On a three-wheeled machine, the driven rear wheel hangs from a single upright leg, and this part joins the leg to the steering shaft above the wheel. The shaft's lower end is 60 mm in diameter and starts 254 mm above the floor. The leg's top edge is also at 254; it is 20 mm thick and 82 mm wide, with its inner face 46 mm right of the steering axis. The tyre's top is at 250 mm, and ballast hangs at 274. A fixed 14 mm stop pin stands 92 mm behind and 32 mm right of the axis and reaches down to 257; it must end the steering at 90° each way. The wheel carries up to 7 kN, and braking adds 3.2 kN at the floor. 200 a year.

There are 24 mm between tyre and ballast, so this is a flat plate: 16 mm S355, laser-cut, with 4 mm free below and above. It is welded to the shaft, in a 60.3 mm hole, and to the leg's top edge.

The plate is 90 mm wide. Beside the leg, the wheel load bends it with 7 kN × 46 mm, or 84 MPa. Braking twists it with 3.2 kN × 262 mm, about 123 MPa in shear. Together that is about 230 MPa against a yield of 355.

The steering stops cost nothing extra, because they are part of the outline. Two horns reach 106 mm out, on opposite sides of the shaft and square to the line through the stop pin. Their contact edges lie 7 mm off the centre, which is the pin's radius, so each meets the pin at exactly a quarter turn.

The model, in FreeCAD:

```python
"""Fork bridge."""

import FreeCAD as App
import Part
from FreeCAD import Vector
from math import atan2, degrees, hypot

WELD_PLAY = 0.3
LEG_Y = 46
LEG = 20
BRIDGE = 16
STEER_SEAL = (60, 80, 8)
STEER_STUB = STEER_SEAL[0]
STEER_STOP = (-92, -32)
STEER_STOP_D = 14


def heading(a, b):
    return degrees(atan2(b[1] - a[1], b[0] - a[0]))


def make_fork_bridge():
    """Its two horns meet the stop pin at a quarter turn each way.

    z = 0 is the plate's underside, 254 mm above the floor; x points forward from the steering axis, and y to the left.
    """
    reach, facing, edge = hypot(*STEER_STOP) + 9, heading((0, 0), STEER_STOP) + 180, STEER_STOP_D / 2

    plate = Part.makeBox(90, 42 + LEG_Y + LEG, BRIDGE, Vector(-45, -LEG_Y - LEG, 0))
    for radius, y in ((4, -LEG_Y - LEG), (20, 42)):
        corners = [e for e in plate.Edges
                   if abs(e.BoundBox.ZLength - BRIDGE) < 0.01 and abs(e.CenterOfMass.y - y) < 0.01]
        plate = plate.makeFillet(radius, corners)

    points = [(edge, -reach), (edge + 20, -reach), (edge + 32, 0), (edge + 20, reach), (edge, reach)]
    outline = Part.makePolygon([Vector(x, y, 0) for x, y in [*points, points[0]]])
    horns = Part.Face(outline).extrude(Vector(0, 0, BRIDGE))
    horns = horns.rotated(Vector(0, 0, 0), Vector(0, 0, 1), facing)

    bore = Part.makeCylinder((STEER_STUB + WELD_PLAY) / 2, BRIDGE + 2, Vector(0, 0, -1))
    return plate.fuse(horns).removeSplitter().cut(bore).removeSplitter()


result = make_fork_bridge()
Part.show(result)
```
